A prosthetic finger swings through 90° on a plain steel pin, 3.49 mm in diameter, which turns with the finger inside a cast light-metal knuckle, and the bearing surface between them is still missing. Centred on the pivot axis and the finger's middle plane, the knuckle has a reamed 4.5 mm hole and is 11 mm wide, with rough cast sides; the finger's cast fork is 11.4 mm wide inside and must not rub on those sides. The pin pushes with up to 430 N at rest, the joint is open to dust, and with four fingers to a hand 1,200 are used each year.

There is only half a millimetre of wall between pin and knuckle, so a plain metal bearing is the answer. Phosphor bronze runs well against steel, and the piece is turned and reamed in one chucking so that bore and outside are concentric.

The outside is 4.52 mm, a 0.02 mm press in the knuckle, with a small lead-in at one end. The bore is 3.53 mm, 0.04 mm over the pin; the press closes it by about 0.01 mm, so some 0.03 mm of play is left to run in. Spread over the length, 430/(3.5 × 11.2) is 11 MPa, which is low for bronze.

The length does a second job. At 11.2 mm the bush stands 0.1 mm proud of each side of the knuckle, so the fork runs on its turned ends and not on the casting. That leaves 0.2 mm of side play in all.

CAD program (CadQuery, mm):

```python
"""Knuckle bush."""

import cadquery as cq

PRESS = 0.02  # the bush is this much over the knuckle's reamed hole
RUN = 0.03  # its bore, before pressing, is this much over the pin's nominal 3.5
KNUCKLE_PIN = 3.5
BUSH_D = 4.5
BUSH_L = 11.2

r, half = (BUSH_D + PRESS) / 2, BUSH_L / 2
bore = (KNUCKLE_PIN + RUN) / 2

bush = (
    cq.Workplane("XZ")
    .polyline([(bore, -half), (r, -half), (r, half - 0.3), (r - 0.15, half), (bore, half)])
    .close()
    .revolve(360, (0, 0), (0, 1))
)

result = bush
```
